Job: bring motor current, 0.5 A and 0.9 A at its peak, from a finger's moving link to a fixed gilt track while the knuckle swings 90°. Datum: the knuckle axis and the finger's mid-plane; x along the link, z up.

The link's inner flank is nylon and lies 5.05 mm from the mid-plane. The track's face lies at 4.3 mm, an arc from radius 3 to 4.9 mm. The part is held to the flank by one 1 mm rivet at x = 15, z = 1.5, and must not turn about it; the link has a flat underside at z = 3 just there. A thin lead comes down at x = 17.5 and is soldered on, without melting the flank. Flank, end play and the contact's own bend together stray by up to 0.52 mm either way. Keep at least 0.3 N on the track. 2,400 a year.

The gap is only 0.75 mm, but gap and bend together can stray by 0.52, so the contact must be soft and well pre-bent. I use a leaf of phosphor bronze, 0.2 mm thick and 2.4 mm wide, with an arm about 10 mm long. It is bent 6.5° further than it sits, which makes 1.13 mm of spring travel. The force is 3 × 110,000 × 0.0016 × 1.13 / 10³ = 0.6 N, and between 0.3 and 0.9 N over the tolerances.

Near its end the arm has a knee that rides at a radius of about 3.8 mm, close to the track's middle, and a lip that turns away so that the arm's end doesn't scrape. Cut square, the leaf's two sides would still do so: the track slides across the arm, nearly along the knee. Both are therefore rounded by 0.1 mm on the track's side, from 1 mm before the knee to the lip's end.

The lip is only 0.3 mm long. At 0.6 mm its end would stand 0.38 mm off the flank, and meet it once the gap had closed by about 0.35 mm. That is all that flank and end play can take of the 0.52 beside a bend that is good to 1°, or 10 × 0.0175 = 0.17 mm, so nothing would be left to spare. The short lip stands 0.47 mm off, and meets the flank only after about 0.45 mm. For the gap to close so far, the bend would have to keep to the other 0.07 mm, or 0.4°, and no such leaf is bent that truly.

Round the rivet the leaf widens to a 3 mm pad. Its edge lies against the link's underside and stops it from turning. Behind, a 1.4 mm tag is bent off the flank by 35°, which keeps the soldering heat away from the nylon. The leaf is cut, its sides are coined round at the knee, and then it is formed and gilded.

The model, in build123d:

```python
"""Sliding contact. A leaf that is riveted to the link's flank and rides on a track with its knee; its solder tag stands off from the nylon.
Drawn as it sits, sprung back: it is made with the arm bent 6.5 degrees further at its root, away from the flank.
The origin lies on the flank, at the link's x = 16.4 and z = 1.5; here x points toward the knuckle and z toward the finger's mid-plane.
Sprung back by 1.13 mm it presses with 0.6 N; flank, end play and bend stray by 0.52 in all, which leaves 0.3 to 0.9 N, under 0.5% of strain."""

import math
from build123d import *

LINK_BOTTOM = 3
WIPER_T, WIPER_W, WIPER_ROOT, WIPER_BEND_R, WIPER_AT = 0.2, 2.4, 2.9, 0.6, (16.4, 1.5)
WIPER_LEGS = [(9.2, 2.5), (0.8, 12), (0.3, -15)]  # the lip is short, so that it stays off the flank when the gap closes
WIPER_EDGE = (0.1, 1)  # the radius on the sides, and how far before the knee it starts
WIPER_PAD, WIPER_TAG, WIPER_TAG_W, WIPER_TAG_TURN = 2 * (LINK_BOTTOM - WIPER_AT[1]), (0.4, 1.8), 1.4, 35
RIVET_HOLE = 1.05
RIVET_X = 15


def polar(r, degrees):
    return r * math.cos(math.radians(degrees)), r * math.sin(math.radians(degrees))


def outline(corners, plane=Plane.XZ):
    """A sketch through corners (u, v) or, rounded, (u, v, radius)."""
    with BuildSketch(plane) as sketch:
        Polygon(*[c[:2] for c in corners], align=None)
        for u, v, radius in (c for c in corners if len(c) == 3):
            fillet(sketch.vertices().sort_by_distance((u, v, 0))[0], radius)
    return sketch.sketch


def wiper_plan(tag, arm):
    """Tag, pad and arm; the pad's edge lies against the link's underside, which keeps the leaf from turning."""
    with BuildSketch() as sketch:
        Rectangle(tag, WIPER_TAG_W, align=(Align.MAX, Align.CENTER))
        Rectangle(arm, WIPER_W, align=(Align.MIN, Align.CENTER))
        Rectangle(WIPER_ROOT - 0.3, WIPER_PAD, align=(Align.MIN, Align.CENTER))
        with Locations((WIPER_AT[0] - RIVET_X, 0)):
            Circle(RIVET_HOLE / 2, mode=Mode.SUBTRACT)
    return sketch.sketch


heel = Vector(-WIPER_TAG[0], 0)
under, slopes = [heel - Vector(polar(WIPER_TAG[1], -WIPER_TAG_TURN)), heel, Vector(WIPER_ROOT, 0)], [-WIPER_TAG_TURN, 0]
for length, slope in WIPER_LEGS:
    under.append(under[-1] + Vector(polar(length, slope)))
    slopes.append(slope)
lower, upper = [], []
for point, before, after in zip(under, slopes[:1] + slopes, slopes + slopes[-1:]):
    over = point + Vector(polar(WIPER_T / math.cos(math.radians(after - before) / 2), 90 + (before + after) / 2))
    lower.append((point.X, point.Y, *[WIPER_BEND_R + WIPER_T * (after > before)] * (after != before)))
    upper.append((over.X, over.Y, *[WIPER_BEND_R + WIPER_T * (after < before)] * (after != before)))
side_view, start = outline(lower + upper[::-1]), under[-2].X - WIPER_EDGE[1]
with BuildPart() as knee:  # knee and lip, their sides rounded toward the track, which slides across them
    extrude(side_view, WIPER_W / 2, both=True)
    with Locations((start, 0, 0)):
        Box(WIPER_PAD, WIPER_PAD, WIPER_PAD, align=(Align.MIN, Align.CENTER, Align.CENTER), mode=Mode.INTERSECT)
    fillet(knee.edges().group_by(Axis.Z)[-1], WIPER_EDGE[0])  # runs on along each side
with BuildPart() as leaf:
    extrude(side_view, WIPER_PAD, both=True)
    extrude(wiper_plan(1 - under[0].X, start), WIPER_TAG[1], both=True, mode=Mode.INTERSECT)
    add(knee.part)

result = leaf.part
```
